In a robot's waist three rings are stacked and screwed together, and they need one piece to centre them while cables pass up the middle. From the bottom, z = 0, they are a bearing's inner ring of 115 mm bore up to z = 28, a toothed wheel of 115 mm bore from 28 to 58, and a steel turntable of 115 mm bore from 58 to 77. All turn together, by ±120°. Twelve screws carry the torque, so the sleeve only locates. It has to stay in the bearing when the stack is opened, while wheel and turntable must lift off by hand. Six cables and an air line, up to 16 mm thick, run through it and twist as the waist turns. Sixty a year.

One sleeve with two outside diameters does both jobs. The lower 26 mm is 115.08 mm across, a 0.08 mm press in the bearing's ring. Above a short cone it drops to 114.8 mm, so wheel and turntable slide on with 0.2 mm of play.

It is 66 mm long. That covers the whole wheel and enters the turntable by 8 mm, enough to centre it before the screws go in.

The bore is 100 mm, which leaves a wall of 7.4 mm. Both its ends have 2 mm chamfers, because the cables rub there as the waist turns.

It carries no torque, so aluminium 6061-T6 is strong enough. It is turned from tube, which saves boring out a solid bar.

The part in CadQuery (millimetres):

```python
"""Waist sleeve."""

import cadquery as cq

SLEW_BORE = 115
SLEW_T = 28
HUB_PILOT = 115
WHEEL_HUB = 30
PILOT_PLAY = 0.2  # on the diameter, in the bores of wheel and turntable

top, tight, outside = SLEW_T + WHEEL_HUB + 8, SLEW_BORE / 2 + 0.04, (HUB_PILOT - PILOT_PLAY) / 2

# Half the section, from (radius, z) corners
sleeve = (
    cq.Workplane("XZ")
    .polyline([
        (50, 2),
        (50 + 2, 0),
        (tight - 0.5, 0),
        (tight, 0.5),
        (tight, SLEW_T - 2),
        (outside, SLEW_T - 1),
        (outside, top - 1),
        (outside - 1, top),
        (50 + 2, top),
        (50, top - 2),
    ])
    .close()
    .revolve(360, (0, 0, 0), (0, 1, 0))
)

result = sleeve
```
